We need 20,000 hinge axles a year for a pocket lighter's lid. Measured sideways from the lighter's middle, two fixed posts stand from 3.7 to 6 mm on each side; the left one is bored 2.5 mm and the right one 2.0 mm. Between them swing the lid's two ears, bored 2.0 mm, with outer faces 2.6 mm to the left and 3.6 mm to the right. A spark wheel with a 2.1 mm bore runs between the ears. A link works in the gap beside the left ear, so that ear must never come nearer than 1 mm to its post. The thumb can press the shut lid's ears down with 47 N in all. On the open lid it presses with 50 N, 7 mm behind the hinge line, while the lid's heel bears on the posts 3 mm below that line; the ears then load the axle with about 130 N in all. The axle goes in from the left and must stay in for good; its ends have 3 mm of room round the hinge line.

The two different post holes suggest a stepped pin. I make it a semi-tubular rivet in 304 stainless steel, cold-headed, which resists wear and needs no thread or clip.

The thick part is 2.44 mm and runs from the head to 2.7 mm left of the middle. Its shoulder stops the left ear 1 mm from the post and leaves the ears 0.2 mm of end play in all. The rest is 1.94 mm, an easy fit in the 2.0 mm holes. The worst bending is at the left ear, with the lid open: half the load, 65 N, at 1.5 mm from the post gives 98 N mm, or 136 MPa in the thin section. Even annealed 304 yields only at about 205 MPa, so the pin holds with a factor of 1.5.

The head is 3.4 mm wide and 0.6 mm high. The other end is hollow, 1.3 mm wide, so that it rolls over to 2.8 mm outside the right post with little force and doesn't swell the shank in the ears.

The part in CadQuery (millimetres):

```python
"""Axle. A semi-tubular rivet, drawn with its end rolled over.

It lies along z, which points to the lighter's right; z = 0 is the head's underside, 6 mm left of the lighter's middle.
"""

import cadquery as cq

PLAY = 0.1
AXLE_L = 12
AXLE_D = 1.94
SHOULDER_D = 2.44
RIVET_D, RIVET_H, TAIL_D, TAIL_H, TAIL_BORE, TAIL_DEPTH = 3.4, 0.6, 2.8, 0.3, 1.3, 0.4  # its head and its hollow end
EAR_LEFT = -2.6
AXLE_HEAD = [(0, -RIVET_H), (RIVET_D / 2, -RIVET_H), (RIVET_D / 2, 0), (SHOULDER_D / 2, 0),
             (SHOULDER_D / 2, AXLE_L / 2 + EAR_LEFT - PLAY), (AXLE_D / 2, AXLE_L / 2 + EAR_LEFT - PLAY)]
AXLE_HOLLOW = [(TAIL_BORE / 2, AXLE_L - TAIL_DEPTH), (0, AXLE_L - TAIL_DEPTH)]

end = AXLE_L + TAIL_H

result = (
    cq.Workplane("XZ")
    .polyline([*AXLE_HEAD, (AXLE_D / 2, AXLE_L), (TAIL_D / 2, AXLE_L), (TAIL_D / 2, end), (TAIL_BORE / 2, end), *AXLE_HOLLOW])
    .close()
    .revolve(360, (0, 0, 0), (0, 1, 0))
    .faces("<Z").edges("%CIRCLE").fillet(0.3)
    .faces(">Z").edges("%CIRCLE").fillet(0.2)
)
```
